Behind the glowing belt across a robot's front we need something to hold its LED strips, so that the light also reaches round both front corners.

The datum is the robot's middle plane and the belt's mid-height. Two upright tabs of a deck, from 21 to 126 mm either side of the middle, have their front faces 180 mm ahead of the robot's axis. The belt's lens is clamped to them by M3 screws at ±28 mm, on the mid-height, and at ±120 mm, 8.5 mm below it. The new part goes in between. The strips are 8 mm wide and self-adhesive: one of 36 mm for the badge in the middle, and one each side from 48 mm outward. They should end about 165 mm from the middle, facing the corner diagonally. The frame behind the corner stands 137.5 mm ahead of the axis. The strips' leads run backward through the part in pressed-in rubber sleeves, 7.4 mm outside, one in the middle and two through the tabs at ±75 mm. Load is only the strips' few grams. We build 1,500 a year.

With almost no load, the part is really a surface for tape, so a 2 mm strip of 5052 aluminium is enough. It is laser-cut and bent twice, and painted white to throw light forward.

The middle is 250 mm long and 25 mm high, which takes in the belt's lower screws at ±120. Four 3.4 mm holes let the lens's own screws clamp it to the tabs, so it needs no fixings of its own.

At ±128 mm, just past the tabs, it bends back by 45 degrees into wings 52 mm long. Their ends lie 165 mm from the middle and 143 mm ahead of the axis, over 5 mm clear of the frame, and the LEDs there face the corner. The wings are only 12 mm high, enough for an 8 mm strip. Three 7 mm holes, in the middle and at ±75 mm, take the sleeved leads.

The model, in CadQuery:

```python
"""Light rail. The belt's four screws clamp it to the tabs of the lower drive deck."""

import math
import cadquery as cq

CLEAR = {3: 3.4, 4: 4.5, 5: 5.5, 6: 6.6, 8: 9}  # clearance holes, ISO 273 medium
BELT_Z = 663
TAB_Y = -180
BELT_SCREW_X = 28
BELT_END = (120, BELT_Z - 8.5)
LIGHT_RAIL, RAIL_KNEE_X, RAIL_WING, RAIL_ANGLE = (250, 25, 2), 128, (52, 12), 45  # its wings carry the lights round the front corners
RAIL_Y = TAB_Y - LIGHT_RAIL[2]
LIGHT_LEAD = (75, 45)


def rail_run(out):
    """The right half of the light rail in plan, that far before its back: the knee's arc (start, middle, end), and the wing's end."""
    turn = math.radians(RAIL_ANGLE)
    radius = LIGHT_RAIL[2] + out
    x, y = RAIL_KNEE_X - LIGHT_RAIL[2] * math.tan(turn / 2), TAB_Y + LIGHT_RAIL[2]
    knee = [(x + radius * math.sin(a), y - radius * math.cos(a)) for a in (0, turn / 2, turn)]
    end = (
        RAIL_KNEE_X + RAIL_WING[0] * math.cos(turn) + out * math.sin(turn),
        TAB_Y + RAIL_WING[0] * math.sin(turn) - out * math.cos(turn),
    )
    return knee + [end]


LEAD_HOLE = 7

(length, height, t), wing = LIGHT_RAIL, RAIL_WING[1]
front, back = rail_run(t), rail_run(0)

# the bent strip
strip = (
    cq.Workplane("XY")
    .moveTo(0, RAIL_Y)
    .lineTo(*front[0])
    .threePointArc(front[1], front[2])
    .lineTo(*front[3])
    .lineTo(*back[3])
    .lineTo(*back[2])
    .threePointArc(back[1], back[0])
    .lineTo(0, TAB_Y)
    .close()
    .extrude(wing / 2, both=True)
    .mirror("YZ", union=True)
)

# the taller plate between the knees
plate = (
    cq.Workplane("XY")
    .box(length, t, height)
    .edges("|Y")
    .fillet(2)
    .translate((0, TAB_Y - t / 2, 0))
)

belt_holes = (
    cq.Workplane("XZ", origin=(0, TAB_Y, 0))
    .pushPoints([(side * x, z - BELT_Z) for x, z in (BELT_END, (BELT_SCREW_X, BELT_Z)) for side in (-1, 1)])
    .circle(CLEAR[3] / 2)
    .extrude(t)
)
lead_holes = (
    cq.Workplane("XZ", origin=(0, TAB_Y, 0))
    .pushPoints([(x, 0) for x in (-LIGHT_LEAD[0], 0, LIGHT_LEAD[0])])
    .circle(LEAD_HOLE / 2)
    .extrude(t)
)

result = strip.union(plate).cut(belt_holes).cut(lead_holes)
```
